A slot runs across each end of a robot's sheet-steel cabinet, so that a scanner can look out. Please design the sheet that closes the slot from above.

Positions are from the cabinet's middle and the floor. The painted outer shell is 1.5 mm steel. Inside it measures 997 mm across, its front face lies at 748.5 mm and its upright corners have a 78.5 mm radius. The slot's back wall is 1.5 mm sheet with its rear face at 636.5 mm, and its top edge meets this part's underside at 410 mm. All three become one cover, which comes off whole.

At the front end a docking sensor of 66 × 20 × 9 mm is glued underneath, 370 mm to the right as seen from the front, and at 732 mm, with a 4 mm lead going up. There is no other load. Both ends take the same part: 120 a year.

Nothing rests on this sheet, so it only has to close the slot and weld well. I use the shell's own material and gauge, 1.5 mm DC01, which keeps the weld heat even and takes the same coating.

It stays flat. The shell holds it at the front and round both corners, and the back wall stiffens the rear edge, so a fold would add a step and no use. The laser cuts an outline 997 mm wide and 115.5 mm deep, with 78.5 mm corners to follow the shell.

The rear edge ends 3.5 mm behind the back wall. That leaves a ledge for the weld, where a flush edge would give two sheet edges to melt away.

One 8 mm hole passes the sensor's lead. At the rear end it stays unused, which is simpler than keeping two versions.

CAD program (FreeCAD, mm):

```python
"""Recess roof. x and y count from the cabinet's middle, with the front end toward -y; z = 0 is the sheet's underside, 410 mm above the floor."""

import FreeCAD as App
import Part
from FreeCAD import Vector

WIDTH = 1000
LENGTH = 1500
CORNER = 80
SKIN = 1.5
RECESS_Y = 638
READER_X = 370

READER_Y = LENGTH / 2 - 18
READER_HOLE = 8

front = -LENGTH / 2 + SKIN
back = -RECESS_Y + 5

roof = Part.makeBox(WIDTH - 2 * SKIN, back - front, SKIN, Vector(-WIDTH / 2 + SKIN, front, 0))

# The two upright edges at the front follow the inside of the shell
corners = [e for e in roof.Edges
           if abs(e.CenterOfMass.y - front) < 0.01 and abs(e.CenterOfMass.z - SKIN / 2) < 0.01]
roof = roof.makeFillet(CORNER - SKIN, corners)

roof = roof.cut(Part.makeCylinder(READER_HOLE / 2, SKIN + 2, Vector(READER_X, -READER_Y, -1)))

result = roof
Part.show(result)
```
